People push and steer a site cart by two uprights at its rear corners. Each stands in a socket of 43.2 mm bore and 125 mm depth, whose foot is 175 mm above the ground, and is held by an M8 bolt that crosses the socket 13 mm above its foot. The top should be 900 to 1,100 mm above the ground and will be closed by a bought tube plug. It must stand a push of 400 N at the top. Rain gets in and must get out again, and the cart is lifted into vans, so weight counts. We need 200 a year.

A hand grips it and a round socket holds it, so a stock tube is the natural choice: 42.4 x 3 mm, with 0.8 mm of play in the bore. At 812 mm it ends 987 mm above the ground, before the plug.

The push acts 687 mm above the socket: 275 N m. The tube's section modulus is 3,420 mm³, so it bends at 80 MPa, about half the yield of 6063-T6. In this alloy a pole weighs 0.8 kg; in steel it would be 2.4 kg.

The tube is sawn to length and anodised. The foot gets a 0.8 mm chamfer inside and out, to enter the socket, and stays open as a drain. A 9 mm hole through both walls, 13 mm up, takes the bolt. It lies near the foot, far below the socket's mouth where the bending is greatest.

CAD program (CadQuery, mm):

```python
"""Pole."""

import cadquery as cq

M8_HOLE = 9
LOCK_HEIGHT = 13
POLE_D, POLE_WALL, POLE_LENGTH = 42.4, 3, 812                       # DN 32 tube
POLE_CHAMFER = 0.8


def bush(outside, bore, length):
    return cq.Workplane("XY").circle(outside / 2).circle(bore / 2).extrude(length)


pole = (
    bush(POLE_D, POLE_D - 2 * POLE_WALL, POLE_LENGTH)
    .faces("<Z").edges().chamfer(POLE_CHAMFER)  # the foot stays open, as a drain
    .cut(
        cq.Workplane("XZ", origin=(0, 0, LOCK_HEIGHT))
        .circle(M8_HOLE / 2)
        .extrude(POLE_D, both=True)
    )
)

result = pole
```
